This is the only push button on a household robot, pressed by thumb to start and stop it. Heights count from the floor of its round well, on the well's axis.

- Above: a glued bezel with a 29.3 mm bore. Its inner ledge has its underside at 2 mm, and the room below that ledge is 32.4 mm across. The bezel's top is at 3.6 mm.
- Below: a 12 mm hole in the well's floor. Under it stands a switch with a 3.5 mm plunger, whose top is at -4.4 mm.
- The switch needs 1.6 N, closes after 0.6 mm and bottoms at 1.3 mm. It must never be driven to its bottom.
- A press halfway out from the centre must work with 5 N or less.
- The button can't fall out, doesn't rattle, and shows no production marks.
- Yearly need: 50,000.

The switch sets the travel: more than 0.6 mm, less than 1.3 mm. I take 1 mm, 0.2 mm of it at rest and 0.8 mm under the thumb, after which the button's skirt lands on the well's floor. With a 1.3 mm face that doesn't spare the switch: borne only at its edge, such a face bends about 0.018 mm per newton in the middle, so 17 N uses up the last 0.3 mm, and a thumb can give 50 N. So the face is 2.2 mm thick, and 50 N bends it by 0.19 mm.

It is one PC moulding with a 2.2 mm face, 29 mm across. A flange of 31.8 mm lies under the bezel's ledge with 0.02 mm of play, so the button is captive. That alone doesn't keep it quiet: with a stem that only just meets the plunger, and switch or mouldings a tenth of a millimetre short, the button is loose by as much. So the stem reaches 0.2 mm further, to -4.6 mm, and the plunger holds the button up against the ledge. A hollow stem, 3.7 mm across at its end, reaches down to the plunger; hollow, it leaves no solid lump under the face. Its wall is 1.07 mm at the root. That is 82% of a 1.3 mm face, and above about 60% a sink mark shows; of the 2.2 mm face it is 49%.

Pressed off centre, the button tilts, and its middle sinks only 0.4 mm before the near edge lands, which with the 0.2 mm already pressed only just reaches the switch's 0.6 mm, so I don't count on that. It then levers about that edge: 1.6 x 15.9 / (15.9 - 7.25) = 2.9 N halfway out, which meets the brief. At the very rim it takes about 18 N, and over the gate's flat, where the edge lies at 15.2 mm, about 35 N, which I accept.

The gate sits on a flat, 0.7 mm deep, on the flange, hidden by the bezel.

The part in build123d (millimetres):

```python
"""Button. Its origin is on the floor of the well. A flat on its flange, under the bezel, takes the gate."""

from build123d import *

GATE_SUNK = 0.7
BOARD_T = 1.6
BUTTON_D = 29
BUTTON_WELL_Z = 62
BUTTON_TRAVEL = 0.8
PLUNGER_PRESSED = 0.2  # at rest, so that the plunger holds the button up against the bezel's ledge
FACE_T = 2.2  # so stiff that a thumb can't bend it until the switch bottoms
BUTTON_FLANGE_R = BUTTON_D / 2 + 1.4
BUTTON_BOARD_Z = 51


def outline(corners):
    """A face through corners (u, v), or (u, v, radius) where one is rounded."""
    with BuildSketch() as sketch:
        Polygon(*[corner[:2] for corner in corners], align=None)
        for u, v, *radius in corners:
            if radius:
                fillet(sketch.vertices().sort_by_distance((u, v, 0))[0], radius[0])
    return sketch.face()


r, flange, stem_end = BUTTON_D / 2, BUTTON_FLANGE_R, BUTTON_BOARD_Z + BOARD_T + 5 - BUTTON_WELL_Z - PLUNGER_PRESSED
under = 3.3 - FACE_T
with BuildPart() as button:
    with BuildSketch(Plane.XZ):
        add(outline([(0, under), (0.85, under), (0.92, stem_end), (1.85, stem_end), (1.92, under), (r - 1.3, under), (r - 1.2, BUTTON_TRAVEL), (flange, BUTTON_TRAVEL), (flange, 1.98), (r, 1.98), (r - 0.03, 3.3, 0.6), (0, 3.3)]))
    revolve(axis=Axis.Z)
    split(bisect_by=Plane.YZ.offset(flange - GATE_SUNK), keep=Keep.BOTTOM)

result = button.part
```
